When the drone is packed for the road, each of its four arms lies beside a side rail and must be held there. Please design the holder, 800 a year.

Take the middle of its seat on the rail's outer face as datum, with x along the folded arm, y out from the rail and z up. The arm is a 50 mm carbon tube whose axis runs along x, 108 mm out from the rail and 63 mm below the datum. At the other end of the frame the same part is used upside down. The arm swings in toward the rail about a hinge 226 mm along x.

The rail has two 4.5 mm holes at z = ±14.5, with room for screw heads inside it.

It must hold 15 N m at the hinge on a rough road, yet let go to a firm pull by hand. It lives outdoors, wet or dry, and mustn't scratch the tube.

15 N m at 226 mm is 66 N at the tube, which a pair of sprung jaws can hold without any moving part. I mould base, arm and jaws as one piece in PA6-GF30: stiff enough for the 108 mm reach, and kinder to carbon than metal.

The jaws are 4.5 mm thick and 20 mm wide, with a 25.2 mm inside radius. Their mouth is about 43 mm, so the tube spreads it by some 7 mm as it snaps in. Flared lips lead it. Where the lips meet the bore, plain corners would be sharp edges of 87°, and the tube would scrape over them each time it goes in or out, which would scratch it. So these corners have a 1.5 mm radius. The arm swings in a few degrees askew, so the jaws' ends are rounded too, by 1 mm.

Rounding alone would open the mouth to 44 mm, take a sixth off the spread and leave a damp hold of some 60 N, short of the 66. So the corners reach further in, and the mouth stays at 42.7 mm. The rounding still costs some 4% of the grip. With that off, I estimate a hold of 72 N when the nylon is damp and 115 N dry, so damp is the case to test.

Windows right through the arm leave struts instead of a thick block, which would sink and cool slowly. Two bosses take 4.2 mm tapping screws from inside the rail, so nothing sticks out where the arm comes in. Faces along the mould's opening have draft.

The part in CadQuery (millimetres):

```python
"""Arm clip."""

import math
import cadquery as cq

frame_slope = 10.5
hinge_u, fold_tilt = 282, 7  # hinge blocks along the rail; the fold planes rise toward the nose
skew = frame_slope + fold_tilt
BOTH = (-1, 1)


def sin(angle):
    return math.sin(math.radians(angle))


def cos(angle):
    return math.cos(math.radians(angle))


def tan(angle):
    return math.tan(math.radians(angle))


def outline(corners, plane):
    """A wire through corners (x, y) or (x, y, radius)."""
    face = cq.Face.makeFromWires(cq.Wire.makePolygon([cq.Vector(c[0], c[1], 0) for c in corners], close=True))
    for c in corners:
        if len(c) > 2:
            at = cq.Vector(c[0], c[1], 0)
            face = face.fillet2D(c[2], [min(face.Vertices(), key=lambda v: (v.Center() - at).Length)])
    return face.outerWire().moved(plane.location)


def mirrored(half):
    """The whole outline of one that is given for y > 0."""
    return [*half, *[(c[0], -c[1], *c[2:]) for c in half[::-1]]]


def grown(corners, by):
    """An outline with every side moved outward."""
    turn = math.copysign(1, sum(a[0] * b[1] - b[0] * a[1] for a, b in zip(corners, corners[1:] + corners[:1])))
    out = []
    for a, b, c in zip(corners[-1:] + corners, corners, corners[1:] + corners[:1]):
        n, m = (cq.Vector(q[1] - p[1], p[0] - q[0], 0).normalized() * turn for p, q in ((a, b), (b, c)))
        p, outer = cq.Vector(b[0], b[1], 0) + (n + m) * (by / (1 + n.dot(m))), math.copysign(1, n.cross(m).z * turn)
        out.append((p.x, p.y, *[r + outer * by for r in b[2:] if r + outer * by > 0]))
    return out


def slab(corners, start, end, taper):
    """A solid from an outline on the start plane to the end plane, narrowing by taper degrees."""
    length = (end.origin - start.origin).Length
    return cq.Solid.makeLoft([outline(corners, start), outline(grown(corners, -length * tan(taper)), end)], True)


def across(x):
    """The plane at x; its outlines have corners (y, z)."""
    return cq.Plane.named("YZ", (x, 0, 0))


def along_rail(y):
    """The plane at y; its outlines have corners (x, z)."""
    return cq.Plane.named("XZ", (0, y, 0))


clip_u, clip_screw_z = 72, 14.5
pin_at = (26, -72)
pin_offset = 36
clip_reach, clip_w, clip_base, clip_drop = pin_offset - pin_at[1], 20, 4.5, (hinge_u - clip_u) * sin(skew)
clip_bore = 25.2
clip_r = 29.7
clip_mouth = 58
clip_root = 162
clip_nose, clip_edge = 1.5, 1  # radii where the tube rubs: between lip and bore, and round the jaws' ends; the first must be the larger


def on_clip(radius, angle, *rounded):
    return -clip_reach - radius * cos(angle), -clip_drop + radius * sin(angle), *rounded


def clip_arc(radius, start, end, corners):
    half = (end - start) / corners / 2
    return [on_clip(radius, start), *[on_clip(radius / cos(half), start + (2 * k + 1) * half, radius - 0.3) for k in range(corners)], on_clip(radius, end)]


def make_arm_clip():
    """Holds a folded arm. Here y points into the rail, against the brief's: the base lies on the rail at y = 0, and the jaws open outward, toward -y."""
    inner, outer = clip_screw_z - 2, clip_screw_z + 2
    lip = [(38, clip_mouth + 7), (39.4, clip_mouth + 3), (38, clip_mouth + 1), (clip_bore / cos(5), clip_mouth - 3, clip_nose)]  # the last corner, once rounded, leaves the mouth 42.7 wide
    ends = [(0, 0), *[(clip_w / 2 - clip_edge * (1 - sin(a)), clip_edge * (1 - cos(a))) for a in range(0, 91, 18)]]  # (x, inward): the round is drawn in five flats
    side = [*[on_clip(*p) for p in lip], *clip_arc(clip_bore, clip_mouth + 2, 358 - clip_mouth, 4)[1:-1], *[on_clip(r, -a, *rounded) for r, a, *rounded in lip[::-1]], *clip_arc(clip_r, -clip_mouth - 11, -clip_root, 2),
            (-14, -outer), (-1, -outer), (-1, outer), (-14, outer), *clip_arc(clip_r, clip_root, clip_mouth + 11, 2)]
    windows = (
        [(-clip_base, inner), (-clip_base, -inner), (-35.5, -inner, 0.6), (-12.3, inner)],
        [(-20.2, -outer, 0.6), (-39.3, -outer), (-78.3, -58.3), (-78.3, -65.8)],
    )

    base = mirrored([(24, 19), (16, 26.8), (0, 27), (-16, 26.8), (-24, 19)])
    clip = cq.Workplane(obj=slab(base, along_rail(0), along_rail(-clip_base), 40))
    draft = (
        cq.Workplane("XY")
        .polyline([(-25, 0.3 - clip_base), (0, -clip_base), (25, 0.3 - clip_base), (0, -9)])
        .close()
        .extrude(30, both=True)
    )
    clip = clip.cut(draft)

    for s in BOTH:
        clip = clip.union(cq.Solid.makeLoft([outline(grown(side, -x * tan(0.6) - inward), across(s * x)) for x, inward in ends], True))
        for window in windows:
            clip = clip.cut(slab(window, across(0), across(s * (clip_w / 2 + 1)), -0.6))

    for s in BOTH:
        boss = cq.Workplane("XZ", origin=(0, -1, s * clip_screw_z)).circle(8 / 2).extrude(13.5)
        hole = cq.Solid.makeCone(3.3 / 2, 3.3 / 2 - 13 * tan(0.5), 13, cq.Vector(0, 0, s * clip_screw_z), cq.Vector(0, -1, 0))
        clip = clip.union(boss).cut(hole)
    return clip


result = make_arm_clip()
```
